- Holds a filter-regulator, gauge and lubricator above a valve actuator, beside its switch box.
- Datum: the actuator's top face and the shaft's axis.
- Foot: two M5 threads 40 mm from the axis and 30 mm apart. A 2 mm bracket plate, 48 mm wide, lies between; it turns upward 29 mm from the axis and ends at 56 mm.
- Air set: its hanger, 32 mm wide, has an upright face 69 mm from the axis and two M4 threads 16 mm apart, 135 mm up. At that height the filter's drain clears the actuator by 3 mm.
- The air set must come off from behind, for its bowls to be opened.
- The switch box's cover sweeps a radius of 63 mm when unscrewed.
- Load: the air set weighs about 0.3 kg, but someone will lift the valve by it: 14 kg x 9.81 = 137 N at the M4 screws, in any direction.
- Hosed rooms; 3,000 a year.

Lifting the whole valve by its air set is the case that sizes this bracket. A pull of 137 N along the pipe acts 103 mm above a 7 mm hole in the upright. There 25 mm of width remains, so the stress is 137 x 103 / (25 x 4² / 6) = 212 MPa. S355 yields at 355 MPa. In 3 mm sheet it would be 376 MPa and the post would stay bent.

One L of 4 mm sheet does the job, laser cut and bent once, without tooling.

- **Upright:** 32 mm wide like the hanger. It occupies 65 to 69 mm from the axis, so the cover turns past it with 2 mm to spare.
- **Upper holes:** plain, 4.5 mm, so that the screws go in from behind and the air set lifts off.
- **Foot:** widened to 44 mm. At 32 mm the M5 holes would break through its edges; now 4.2 mm remains outside each.

Edges are tumbled before powder coating, because the coat is thin on sharp corners and rust would start there.

CAD program (OpenSCAD, mm):

```openscad
// Air set post. Its foot stands on z = 0, the top of the bracket plate, 2 mm above the actuator's top face.

$fn = 96;

PIPE_Z = 108;
NECK_H = 168;
HALF_H = 66;
BASE_Z = PIPE_Z + NECK_H;
TOP_Z = BASE_Z + 2 * HALF_H;
TOP_X = 40;  // VDI/VDE 3845, M5 at 80 x 30
TOP_Y = 15;
SHEET_T = 2;
AIR_Z = TOP_Z + 121;
POST_X = 69;
POST_T = 4;
POST_Y = 16;
POST_H = 138;
HANGER_Y = 8;
HANGER_Z = 14;

POST_FOOT = [32, 22];
POST_WAIST = 56;
POST_EYE = [30, 7];  // height, diameter
POST_FOOT_EDGE = [
    POST_FOOT,
    [POST_WAIST - POST_FOOT[1] + POST_Y, POST_FOOT[1]],
    [POST_WAIST, POST_Y]
];

eps = 0.01;

function both_sides(half) =
    concat(half, [for (i = [len(half) - 1 : -1 : 0]) [half[i][0], -half[i][1]]]);

function arc(centre, r, from, to, steps = $fn / 4) =
    [for (i = [0 : steps])
        let (a = from + (to - from) * i / steps)
        centre + r * [cos(a), sin(a)]];

// Sheet along X from x0 to x1, then up to height h, bent at an inside radius of one thickness.
module bent(x0, x1, h, thickness, half_width) {
    centre = [x1 - 2 * thickness, 2 * thickness];
    rotate([90, 0, 0])
        linear_extrude(2 * half_width, center = true)
            polygon(concat(
                [[x0, 0]],
                arc(centre, 2 * thickness, -90, 0),
                [[x1, h], [x1 - thickness, h]],
                arc(centre, thickness, 0, -90),
                [[x0, thickness]]
            ));
}

// Drill through a sheet, going up from z = 0.
module hole(d, depth) {
    translate([0, 0, -eps])
        cylinder(d = d, h = depth + 2 * eps);
}

difference() {
    union() {
        bent(POST_FOOT[0], POST_X, POST_H, POST_T, POST_Y);
        linear_extrude(POST_T)
            polygon(both_sides(POST_FOOT_EDGE));
    }

    for (s = [1, -1]) {
        translate([TOP_X, s * TOP_Y, 0])
            hole(5.5, POST_T);
        translate([POST_X, s * HANGER_Y, AIR_Z + HANGER_Z - TOP_Z - SHEET_T])
            rotate([0, -90, 0])
                hole(4.5, POST_T);
    }

    translate([POST_X, 0, POST_EYE[0]])
        rotate([0, -90, 0])
            hole(POST_EYE[1], POST_T);
}
```
